Each swing arm of our wet grinder ends its travel when a screw head on its lever strikes a urethane sleeve under the deck. Design the post that holds the sleeve. There are two per arm and two arms, so 240 a year.

Measured down from the deck's underside, the screw head strikes at 52 mm. The lever sweeps past between 46 and 58 mm, so below 46 mm nothing may be wider than the sleeve. The sleeve is 10 mm inside, 16 mm outside and 14 mm long.

The deck is 8 mm thick, with a 9 mm hole countersunk from above for an M8 screw that reaches 12 mm below it. Water stands over that screw and must not get through. A blow carries 0.26 J; with 1 mm of give, take 500 N.

The blow lands 52 mm below the deck, so the joint at the top is what counts: 500 x 52 = 26 N m. On a 20 mm bar that tips about a 9.5 mm radius and asks 2.7 kN of the M8 screw.

The post is bright 304 bar, 57.6 mm long in all. The full 20 mm runs for 41.6 mm, which ends 4.4 mm above the lever. Below it a 10 mm pin, 16 mm long, carries the sleeve, which is glued on. A short cone at the pin's root avoids a sharp corner where bending is greatest. Just below it, 500 N at 9.4 mm gives 4.7 N m, or 48 MPa.

The top is tapped M8, 14 mm deep, and recessed 1.15 mm for an 11 x 1.5 O-ring. The ring seals the screw hole while the rim still bears metal to metal.

CAD program (FreeCAD, mm):

```python
"""Stop pillar."""

import FreeCAD as App
import Part
from FreeCAD import Vector

PITCH = {4: 0.7, 5: 0.8, 6: 1, 8: 1.25, 12: 1.75}
LEAD_IN = 0.5
PILLAR_D, PILLAR_L, PILLAR_TAP = 20, 57.6, 14
PILLAR_RING, PILLAR_GLAND = (11, 1.5), 1.15  # an O-ring in each pillar's top seals the screw's hole against the deck
STOP_PIN_D = 10
STOP_PIN_L = 16


def hole(shape, d, depth, z):
    return shape.cut(Part.makeCylinder(d / 2, depth, Vector(0, 0, z - depth)))


def tapped(shape, d, depth, z):
    """A blind metric thread, drilled three pitches deeper."""
    shape = hole(shape, d, depth, z)
    return hole(shape, round(d - PITCH[d], 1), depth + 3 * PITCH[d], z)


def half_section(profile):
    """The face to revolve about z; the profile is (diameter, z)."""
    points = [Vector(d / 2, 0, z) for d, z in profile]
    return Part.Face(Part.makePolygon(points + points[:1]))


C = LEAD_IN
PILLAR_GLAND_D = PILLAR_RING[0] + 2 * PILLAR_RING[1]
STOP_PIN = [(STOP_PIN_D - 2 * C, 0), (STOP_PIN_D, C), (STOP_PIN_D, STOP_PIN_L - 1), (STOP_PIN_D + 2, STOP_PIN_L), (PILLAR_D, STOP_PIN_L)]
STOP_TOP = [(PILLAR_D - 2 * C, PILLAR_L), (PILLAR_D, PILLAR_L - C)]


def make_stop_pillar():
    """Its pin carries the buffer sleeve. z runs up from the pin's free end; the deck's underside lies at z = 57.6."""
    section = half_section([(0, 0)] + STOP_PIN + STOP_TOP[::-1] + [(0, PILLAR_L)])
    bar = section.revolve(Vector(0, 0, 0), Vector(0, 0, 1), 360)
    bar = tapped(bar, 8, PILLAR_TAP, PILLAR_L)
    bar = hole(bar, PILLAR_GLAND_D, PILLAR_GLAND, PILLAR_L)
    return bar.removeSplitter()


result = make_stop_pillar()
Part.show(result)
```
